- Closes the upper left side of a wafer prober that measures light in the dark, and forms the left rim of its hood opening.
- Datum: the cabinet's rear edge, on the outer face, level with the top of the side panel below. Depths run inward.
- That side panel's top edge is folded 17 mm inward. A 2 mm seam must stay above it, without letting light in.
- The sloping front starts 785 mm forward and leans back 17° to the roof's top face, 464 mm up.
- The hood's side shuts 18.5 mm in. Its foam seal lies on the slope, from 18.5 to 33.5 mm in.
- The hood opening runs 444 mm up the slope. Above it, the front sheet begins 18.5 mm in, as the roof sheet does all along.
- Frame uprights stand 20 mm in. Four cleats, spot-welded to the wall's inner face before it is coated, are screwed to them, 42 and 585 mm forward, 64 and 344 mm up.
- Two snap-in flush pulls, bodies 100 x 34 mm, serve for lifting the wall off.
- Quantity: 120 a year.

Light must not pass at the seam below or at the hood in front, so the folds do most of the work here. The wall is one sheet of 1.5 mm DC01, laser cut, folded and powder coated. Black foam is stuck on after that.

- **Front fold, 44.5 mm deep:** it is the seat for the hood's seal. The foam ends 33.5 mm in, which leaves 11 mm of steel beyond it. Near the top, 443.5 mm up the slope, the fold is cut back to 18.5 mm to make way for the front sheet.
- **Top and rear folds, 18.5 mm:** the top one meets the edge of the roof sheet. Both stop 1.5 mm short of the uprights. At the rear that leaves a slit 1.5 mm wide over the fold's whole height, which would let light in. So a strip of black foam, 20 mm wide and 20 mm thick, is stuck to the wall's inner face just in front of the rear fold, from the lower fold to the top one. The upright stands 18.5 mm from that face, so it presses the foam by 1.5 mm. Darkness there is to be tested too.
- **Lower fold with a lip:** after 17.8 mm the sheet turns down again by 20 mm. The lip hangs behind the side panel's folded edge and overlaps it by 18 mm, so light in the seam meets steel. Fold and lip run to 5 mm from each end. Beyond them the sheet is cut 3 mm short, so the seam is a slot 5 mm high there, and a fold that ended sooner would leave more of it open. Black foam 18 mm deep fills the 5 mm openings between the folds at all four corners, at the lower two right down to the side panel. The lip lies 17.8 to 19.3 mm in, which leaves 0.7 mm to the uprights and 0.8 mm to the side panel's edge. With a fold of 18.5 mm, like the top and rear ones, it would touch the uprights, with no room for the coating. At the rear upright light could still pass through the 0.7 mm behind the lip, so the innermost 2.2 mm of the rear foam strip run on down there, to the lip's lower edge, and are pressed to 0.7 mm. Darkness at the corners and behind the lip is to be tested.
- **Pull openings:** two, 100.2 x 34.2 mm.

CAD program (CadQuery, mm):

```python
"""Left wall. Flush with the side panels; the lip of its lower flange keeps light out of the seam, and its front flange is the rim for the hood's seal.
Black foam, which isn't drawn, closes the corners between the flanges and the slit at the rear.

x runs forward from 477 in front of the brief's datum, y up from the floor, 1096 below the datum, and z outward from the outer face.
"""

import math
import cadquery as cq

DEPTH = 970
HEIGHT = 1560
SKIN, STOUT = 1.5, 2  # sheet of panels, and of brackets and trays
FRONT_PAN = 15
SHELF_Z = 1096
SIDE_LENGTH = DEPTH - FRONT_PAN - 1
SIDE_Y = DEPTH - SIDE_LENGTH / 2
SLOPE_Y, SLOPE_ANGLE = 185, 17  # foot and lean of the upper front
SLOPE_TAN = math.tan(math.radians(SLOPE_ANGLE))
RIDGE_Y = SLOPE_Y + (HEIGHT - SHELF_Z) * SLOPE_TAN
PULL_W, PULL_H, PULL_RIM = 108, 42, 4
WALL_PULL_YS, WALL_PULL_Z = (530, 820), 1245
HOOD_X, HOOD_W = 296, 555
HOOD_LIP, MOUTH_LENGTH = 26, 444  # rim and length of the opening behind the hood
LIP_SEAT, LIP_DEPTH = 20, 17.8  # the lip's height, and how far in it hangs, between the side panel's edge and the uprights
TUBE = 40
POST_X = (40, 888, 1578)
FRAME_X = (POST_X[0] - TUBE / 2, POST_X[2] + TUBE / 2)


def flange(sheet, a, b, leg, t=SKIN, relief=0.5, lip=0):
    """Folds the edge a to b of a sheet that lies under z = 0, on the edge's left, square toward -z. Its ends are relieved; a lip turns outward again."""
    run = cq.Vector(*b) - cq.Vector(*a)
    along = run.normalized()
    plane = cq.Plane(origin=(b[0], b[1], 0), xDir=(along.y, -along.x, 0), normal=(-along.x, -along.y, 0))
    bend = 2 * t
    strip = cq.Workplane(plane).moveTo(-bend, -t).rect(bend, t, centered=False).extrude(run.Length)

    section = (
        cq.Workplane(plane)
        .workplane(offset=bend + relief)
        .moveTo(-2 * bend, 0)
        .lineTo(-bend, 0)
        .tangentArcPoint((bend, -bend))
    )
    if lip:
        section = (
            section.lineTo(0, t - leg)
            .tangentArcPoint((t, -t))
            .lineTo(lip, -leg)
            .lineTo(lip, -leg - t)
            .lineTo(t, -leg - t)
            .tangentArcPoint((-bend, bend))
        )
    else:
        section = section.lineTo(0, -leg).lineTo(-t, -leg)
    fold = (
        section.lineTo(-t, -bend)
        .tangentArcPoint((-t, t))
        .lineTo(-2 * bend, -t)
        .close()
        .extrude(run.Length - 2 * (bend + relief))
    )
    return sheet.cut(strip).union(fold)


low, back, leg, rim = SHELF_Z + STOUT, SIDE_Y - DEPTH, FRAME_X[0] - SKIN, HOOD_X - HOOD_W / 2 + HOOD_LIP
corners = [(back, low), (SIDE_Y - SLOPE_Y - STOUT * SLOPE_TAN, low), (SIDE_Y - RIDGE_Y, HEIGHT), (back, HEIGHT)]
piece = cq.Workplane("XY").polyline(corners).close().extrude(-SKIN)
for a, b, depth, lip in zip(corners, corners[1:] + corners[:1], (LIP_DEPTH, rim, leg, leg), (LIP_SEAT, 0, 0, 0)):
    piece = flange(piece, a, b, depth, relief=2, lip=lip)

# above the mouth the front flange is only as deep as the top and rear ones
lean = math.radians(SLOPE_ANGLE)
slope = cq.Plane(
    origin=(SIDE_Y - SLOPE_Y, SHELF_Z, -leg),
    xDir=(-math.sin(lean), math.cos(lean), 0),
    normal=(0, 0, -1),
)
piece = piece.cut(
    cq.Workplane(slope)
    .moveTo(MOUTH_LENGTH - 0.5, -SKIN - 0.5)
    .rect(100, SKIN + 1, centered=False)
    .extrude(rim)
)

# cut-outs for the pulls
pulls = (
    cq.Workplane("XY", origin=(0, 0, -4))
    .pushPoints([(SIDE_Y - y, WALL_PULL_Z) for y in WALL_PULL_YS])
    .rect(PULL_W - 2 * PULL_RIM + 0.2, PULL_H - 2 * PULL_RIM + 0.2)
    .extrude(5)
    .edges("|Z")
    .fillet(2)
)
piece = piece.cut(pulls)

result = piece
```
